Each robot has two small servo motors lying crosswise in its forearm, and each needs a mount that also tightens its belt, so 600 mounts are made a year. The motor is 60 mm square, weighs about 1 kg and has a 50 mm pilot, 3 mm high, and four screw holes for M4 on a 70 mm circle at 45°. It hangs through a long opening, 64 mm high, in the forearm's flat side. From the motor's nominal axis, with x along the belt, that side has M4 threads at (−22, 38), (22, 38) and (0, −38) mm. The belt needs at least 3 mm of take-up along x and pulls with about 30 N at rated torque. A cover leaves 102 mm of height inside.

Tightening the belt by sliding the whole motor saves an idler, so the mount is a flat plate with slots: 4 mm mild steel, laser cut.

It measures 66 × 88 mm and bridges the 64 mm opening, resting 12 mm on the metal above and below. Three slots, 4.5 mm wide, give 4 mm of travel along the belt. All three point the same way, so the motor moves without turning.

The pilot sits in a 50.3 mm hole and is 3 mm high, so it does not stand out of the plate. The four motor holes are tapped M4 in the plate, because the screws come from the motor's side and threads there save four loose nuts on the plate's outer face. The 30 N belt pull is small; the plate's thickness comes from those threads, which get almost six turns.

The model, in CadQuery:

```python
"""Wrist motor plate."""

import cadquery as cq

CLEAR = {3: 3.4, 4: 4.5, 5: 5.5, 6: 6.6, 8: 9, 10: 11, 12: 13.5}
SHEET = 4  # steel plates and lids

SERVO_60_PCD, SERVO_60_M = 70, 4
SERVO_FLAT_PILOT = 50
PLATE_SLOT = 4  # a motor plate's travel to tighten its belt
WRIST_PLATE, WRIST_PLATE_SCREWS = (66, 88), ((-22, 38), (22, 38), (0, -38))

result = (
    cq.Workplane("XY")
    .rect(*WRIST_PLATE)
    .extrude(SHEET)
    .edges("|Z")
    .fillet(4)
    .faces(">Z")
    .workplane(origin=(0, 0, SHEET))
    .hole(SERVO_FLAT_PILOT + 0.3)
    .pushPoints(WRIST_PLATE_SCREWS)
    .slot2D(PLATE_SLOT + CLEAR[4], CLEAR[4])
    .cutThruAll()
    .polarArray(SERVO_60_PCD / 2, 45, 360, 4)
    .hole(SERVO_60_M)
)
```
